- Last wheel and output shaft of a steering servo; 0.29 N·m at stall, up to 306°/s. 100,000 a year.
- Datum: underside of the teeth, on the axis, z up.
- Driven by a glass-filled nylon pinion: 12 teeth, module 0.5, 20°, shift +0.2, thinned 0.09 mm, 11.25 mm away towards −x, z 0–4.9. Above it a 14.5 mm wheel turns, z 4.9–7.5.
- Lower bearing: fixed spigot 5.54 mm, top z 2.0.
- Upper bearing: bronze bore 6.0 mm, z 7.9–10.4.
- Turns a potentiometer shaft, 3.5 mm with flats 2.4 apart, tip z 6.1. It must not load that shaft sideways.
- Travel ends at ±90° from +x on fixed ribs outside radius 4.8, z 5.3–8.3, with their faces at x −1.2.
- Horn: 25-tooth spline, 5.9 mm, z 11.4–15.2; 2.6 × 8 self-tapping screw.

Acetal slides well on both nylon and bronze, and moulding makes gear, stop lug and spline in one piece, with no joint to slip.

- The centre distance gives 33 teeth. Stall puts 0.29 / 0.00825 = 35 N on them over a 4.5 mm face. They are 0.05 mm thicker than their −0.2 shift alone would leave them, using room given up by the stronger pinion.
- The web is 1.4 mm thick, cored from both sides.
- A 7.2 mm neck clears the wheel beside it by 0.4 mm. Its shoulder and the roof of the lower bore limit end float to 0.1 mm each.
- The journal is 5.95 mm, for 0.05 mm of play.
- The lug is 2.4 mm wide and reaches radius 7.0, so it carries 0.29 / 0.0059 = 49 N at the stops.
- The potentiometer's slot has 0.15 mm of clearance all round. Four short ribs nip the flats by 0.04 mm and turn the shaft with little side load.
- At the spline's root, round the 2.1 mm screw hole, torsion is about 9 MPa.

The part in build123d (millimetres):

```python
"""Output gear. From the underside of the teeth; the lug points along +x."""

from math import acos, cos, pi, radians, sin, tan
from typing import NamedTuple
from build123d import *

DRAFT, RIB_DRAFT = 0.5, 1.0
BOSS_Z = 36.9
TIP_Z = 40.7
SPLINE_D, SPLINE_ROOT_D, SPLINE_TEETH, SPLINE_BEVEL = 5.9, 5.5, 25, 0.4  # 25T servo spline
HORN_HOLE_D, HORN_HOLE_DEPTH = 2.1, 7.5  # pilot for a 2.6 x 8 self-tapping horn screw
LEAD_IN = 0.3


class Stage(NamedTuple):
    module: float
    pinion: int
    wheel: int
    shift: float  # added to the pinion, taken from the wheel
    face: float
    pinion_thinning: float  # backlash, in modules
    wheel_thinning: float

    @property
    def centres(self):
        return self.module * (self.pinion + self.wheel) / 2

    @property
    def ratio(self):
        return self.wheel / self.pinion


STAGE_3 = Stage(0.4, 10, 35, 0.4, 2.6, 0, 0.1)  # second to third gear
STAGE_4 = Stage(0.5, 12, 33, 0.2, 4.5, 0.18, -0.1)  # third gear to output; the acetal teeth are thickened at the glass-filled pinion's expense
PRESSURE_ANGLE = 20
END_FLOAT, FACE_GAP, STILL_GAP = 0.1, 0.4, 0.3  # at each thrust face, between wheels that pass, and before a shaft's end
JOURNAL_PLAY = 0.05
GEARS_TOP = 33.0
OUTPUT_Z = THIRD_Z = GEARS_TOP - STAGE_3.face - FACE_GAP - STAGE_4.face  # undersides of the teeth
WEB_T = 1.4
HUB_D = 8.0
HUB_BORE = 5.6
HUB_Z = 24.5
OUTPUT_RIM_D = 12.2
NECK_D = 7.2
SLOT_PLAY, DRIVE_RIB_R, DRIVE_RIB_PITCH, DRIVE_RIB_Z, DRIVE_RIB_NIP = 0.3, 0.25, 1.5, 30.2, 0.04  # the slot that turns the potentiometer
LUG_W, LUG_R, LUG_Z = 2.4, 7.0, 32.8
BUSH_BORE = 6.0
BUSH_Z = 33.4
JOURNAL_D = BUSH_BORE - JOURNAL_PLAY
INNER_R = 0.5
SPIGOT_TOP = 27.5
POT_SHAFT_D, POT_FLATS, POT_SHAFT_TOP = 3.5, 2.4, 31.6
ON_BASE = (Align.CENTER, Align.CENTER, Align.MIN)
HANGING = (Align.CENTER, Align.CENTER, Align.MAX)


def level(z):
    return Plane.XY.offset(z)


def coring(inner_d, outer_d, z0, z1):
    """A ring with rounded edges, which thins a wheel to its web."""
    with BuildPart() as ring:
        with BuildSketch(Plane.XZ):
            with Locations(((inner_d + outer_d) / 4, (z0 + z1) / 2)):
                RectangleRounded((outer_d - inner_d) / 2, z1 - z0, INNER_R)
        revolve(axis=Axis.Z)
    return ring.part


def polar(r, angle):
    return r * cos(angle), r * sin(angle)


def gear_outline(module, teeth, shift, thinning=0.0, turn=0.0):
    """Involute teeth with fully rounded roots. A tooth points along +x, turned on by turn pitches."""
    alpha, pitch = radians(PRESSURE_ANGLE), 2 * pi / teeth
    base = module * teeth / 2 * cos(alpha)
    tip = module * (teeth / 2 + 1 + shift)
    root = module * (teeth / 2 - 1.25 + shift)
    foot = max(base, root + 0.3 * module)
    radii = [foot + (tip - foot) * f for f in (0, 0.15, 0.4, 0.7, 1)]

    def half_angle(r):
        roll = acos(base / r)
        return (pi / 2 + 2 * shift * tan(alpha) - thinning) / teeth + tan(alpha) - alpha - tan(roll) + roll

    with BuildSketch() as outline:
        with BuildLine():
            for k in range(teeth):
                middle = (k + turn) * pitch
                rising = [polar(r, middle - half_angle(r)) for r in radii]
                falling = [polar(r, middle + half_angle(r)) for r in reversed(radii)]
                Spline(rising)
                ThreePointArc(rising[-1], polar(tip, middle), falling[0])
                Spline(falling)
                ThreePointArc(falling[-1], polar(root, middle + pitch / 2), polar(foot, middle + pitch - half_angle(foot)))
        make_face()
    return outline.sketch


def wheel_outline(stage):
    return gear_outline(stage.module, stage.wheel, -stage.shift, stage.wheel_thinning)


def spline_outline():
    """Serrations with rounded crests and roots."""
    quarter, flank_r = pi / SPLINE_TEETH / 2, (SPLINE_D + SPLINE_ROOT_D) / 4
    with BuildSketch() as outline:
        with BuildLine():
            for k, d in enumerate((SPLINE_D, SPLINE_ROOT_D) * SPLINE_TEETH):
                ThreePointArc(polar(flank_r, (2 * k - 1) * quarter), polar(d / 2, 2 * k * quarter), polar(flank_r, (2 * k + 1) * quarter))
        make_face()
    return outline.sketch


def flatted(d, flats):
    with BuildSketch() as section:
        Circle(d / 2)
        Rectangle(2 * d, flats, mode=Mode.INTERSECT)
    return section.sketch


hub_z, neck_z, boss_z, tip_z = (z - OUTPUT_Z for z in (HUB_Z, BUSH_Z - END_FLOAT, BOSS_Z, TIP_Z))
web_z0, web_z1 = (STAGE_4.face - WEB_T) / 2, (STAGE_4.face + WEB_T) / 2
seat_z, rib_z, roof_z = (z - OUTPUT_Z for z in (SPIGOT_TOP + END_FLOAT, DRIVE_RIB_Z, POT_SHAFT_TOP + 2 * STILL_GAP))
with BuildPart() as gear:
    extrude(wheel_outline(STAGE_4), STAGE_4.face)
    add(coring(HUB_D, OUTPUT_RIM_D, -STAGE_4.face, web_z0), mode=Mode.SUBTRACT)
    add(coring(NECK_D, OUTPUT_RIM_D, web_z1, 2 * STAGE_4.face), mode=Mode.SUBTRACT)
    Cylinder(HUB_D / 2, -hub_z, align=HANGING)
    with BuildSketch(level(STAGE_4.face)):
        Circle(NECK_D / 2)
    extrude(amount=neck_z - STAGE_4.face, taper=RIB_DRAFT)
    with BuildSketch(level(web_z1)):
        Rectangle(LUG_R, LUG_W, align=(Align.MIN, Align.CENTER))
    extrude(amount=LUG_Z - OUTPUT_Z - web_z1, taper=DRAFT)
    with Locations((0, 0, neck_z)):
        Cylinder(JOURNAL_D / 2, boss_z - neck_z, align=ON_BASE)
    with BuildPart():
        extrude(level(boss_z) * spline_outline(), tip_z - boss_z)
        with Locations((0, 0, tip_z)):
            Cone(SPLINE_D / 2 - SPLINE_BEVEL + tip_z, SPLINE_D / 2 - SPLINE_BEVEL, tip_z, align=HANGING, mode=Mode.INTERSECT)

    # bore for the spigot, and the slot with its lead-in, which clears the potentiometer's shaft all round
    with Locations(-level(hub_z)):
        CounterSinkHole(HUB_BORE / 2, HUB_BORE / 2 + LEAD_IN, seat_z - hub_z, 90)
    slot = flatted(POT_SHAFT_D + SLOT_PLAY, POT_FLATS + SLOT_PLAY)
    extrude(level(seat_z) * slot, roof_z - seat_z, mode=Mode.SUBTRACT)
    extrude(level(seat_z + LEAD_IN) * slot, LEAD_IN, dir=(0, 0, -1), taper=-45, mode=Mode.SUBTRACT)

    # four short ribs nip the flats at the shaft's tip: they pass the angle, and let the shaft tilt and slide
    with Locations((0, 0, rib_z)), GridLocations(DRIVE_RIB_PITCH, POT_FLATS - DRIVE_RIB_NIP + 2 * DRIVE_RIB_R, 2, 2):
        Cylinder(DRIVE_RIB_R, roof_z - rib_z, align=ON_BASE)
        Cone(DRIVE_RIB_R / 5, DRIVE_RIB_R, 2 * LEAD_IN, align=HANGING)

    # pilot for the horn screw
    with Locations((0, 0, tip_z)):
        CounterSinkHole(HORN_HOLE_D / 2, HORN_HOLE_D / 2 + LEAD_IN, HORN_HOLE_DEPTH, 90)

result = gear.part
```
